Heights in this note are from the servo's underside. We need a wheel that takes drive from a 13-tooth pinion (module 0.3, 20°, shift +0.45, free teeth from 34.85 to 37.75, centres 9.1 mm) at a reduction of about 3.7.

It is carried by a case-hardened 12-tooth pinion, module 0.4, shift +0.45, on its own axis. That pinion's teeth are turned down to 5.0 mm across from 35.4 up to 37.75, with a shoulder at 35.4. The wheel must pass 1.1 N·m to it, in both directions, with 150 N at its own teeth.

Turning neighbours reach up to 35.1 below it, and the fixed ceiling is at 38.1; the gear floats by 0.2 mm. The output shaft, 6.5 mm thick, stands 10.8 mm away. It works in grease. The yearly number is 20,000.

The ratio asks for 48 teeth. A shift of −0.62 suits the 9.1 mm centres and gives a wheel 14.6 mm across, which passes the output shaft by about 0.2 mm.

It is a flat disc, 2.3 mm thick, seated on the pinion's shoulder. Its hole is drilled to 4.4 mm and broached with the pinion's own tooth form. It grips the tips by 0.02 mm, and the flanks, size on size, carry the 1.1 N·m. A small lead-in on the lower face helps the broached hole find the teeth.

The blank is turned from 42CrMo4, broached and hobbed, then hardened and tempered to 45 HRC. That is strong enough for 150 N on module 0.3 teeth, yet still tough enough to be pressed onto a case-hardened pinion.

CAD program (CadQuery, mm):

```python
"""Third wheel, drawn upside down: z = 0 is its upper face, at 37.7 in the servo, and z = 2.3 its lower face, at 35.4, with the lead-in."""

from math import acos, cos, radians, sin, tan
import cadquery as cq

PRESSURE_ANGLE = 20


class Gear:
    def __init__(self, module, teeth, shift, topping=0, thinner=0.02):
        self.module = module
        self.teeth = teeth
        self.shift = shift
        self.topping = topping
        self.thinner = thinner


WHEEL_3 = Gear(0.3, 48, -0.62)
PINION_3 = Gear(0.4, 12, 0.45, 0.05)


def tip_d(gear):
    return gear.module * (gear.teeth + 2 + 2 * (gear.shift - gear.topping))


def root_d(gear):
    return gear.module * (gear.teeth - 2.5 + 2 * gear.shift)


def spigot_d(pinion):
    """A pinion's teeth are turned down to this where its wheel sits on them."""
    return round(root_d(pinion) + 2.2 * pinion.module, 1)


def pilot_d(pinion):
    """Its wheel is drilled to this before it is broached, which clears the fillets at the pinion's roots."""
    return round(root_d(pinion) + 0.7 * pinion.module, 1)


WHEEL_3_Z = (35.4, 37.7)
METAL_PRESS = 0.02
EDGE = 0.15  # how much wider the lead-in's mouth is than the pinion's turned-down teeth, on the diameter


def span(heights):
    return heights[1] - heights[0]


def teeth(gear, outside=None):
    """Involute teeth, the first on +X; outside cuts them short."""
    count, pitch_r = gear.teeth, gear.module * gear.teeth / 2
    base_r, root_r, tip_r = pitch_r * cos(radians(PRESSURE_ANGLE)), root_d(gear) / 2, (outside or tip_d(gear)) / 2
    thickness = gear.module * (radians(90) + 2 * gear.shift * tan(radians(PRESSURE_ANGLE))) - gear.thinner

    def involute(r):
        pressure = acos(min(base_r / r, 1))
        return tan(pressure) - pressure

    def point(r, side, tooth=0):
        turn = radians(360 * tooth / count) + side * (thickness / (2 * pitch_r) + involute(pitch_r) - involute(r))
        return r * cos(turn), r * sin(turn)

    foot_r = max(base_r, root_r)
    flank = [foot_r + (tip_r - foot_r) * k / 4 for k in range(5)]
    outline = cq.Workplane("XY").moveTo(*point(root_r, -1))
    for tooth in range(count):
        if foot_r > root_r:
            outline = outline.lineTo(*point(foot_r, -1, tooth))
        outline = (
            outline.spline([point(r, -1, tooth) for r in flank[1:]], includeCurrent=True)
            .threePointArc(point(tip_r, 0, tooth), point(tip_r, 1, tooth))
            .spline([point(r, 1, tooth) for r in flank[-2::-1]], includeCurrent=True)
        )
        if foot_r > root_r:
            outline = outline.lineTo(*point(root_r, 1, tooth))
        outline = outline.threePointArc(point(root_r, 0, tooth + 0.5), point(root_r, -1, tooth + 1))
    return outline.close()


def toothed_hole(pinion, height):
    """The broached hole of a wheel: tight on the tips of its pinion's turned-down teeth, and size on size on their flanks, which carry the torque."""
    pilot = cq.Workplane("XY").circle(pilot_d(pinion) / 2).extrude(height)
    return teeth(pinion, spigot_d(pinion) - METAL_PRESS).extrude(height).union(pilot)


def mouth_d(its_pinion):
    """The lead-in of a toothed hole reaches past the ends of its tooth spaces."""
    return spigot_d(its_pinion) + EDGE


def pinion_seat(its_pinion, height):
    """A toothed hole from z = 0 up, with its lead-in at the top, to be taken out of a wheel."""
    mouth_r = mouth_d(its_pinion) / 2
    bottom = height - (mouth_r - 1)
    lead_in = (
        cq.Workplane("XZ")
        .polyline([(0, bottom), (1, bottom), (mouth_r, height), (0, height)])
        .close()
        .revolve(360, (0, 0), (0, 1))
    )
    return toothed_hole(its_pinion, height).union(lead_in)


gear = WHEEL_3
heights = WHEEL_3_Z
its_pinion = PINION_3

result = teeth(gear).extrude(span(heights)).cut(pinion_seat(its_pinion, span(heights)))
```
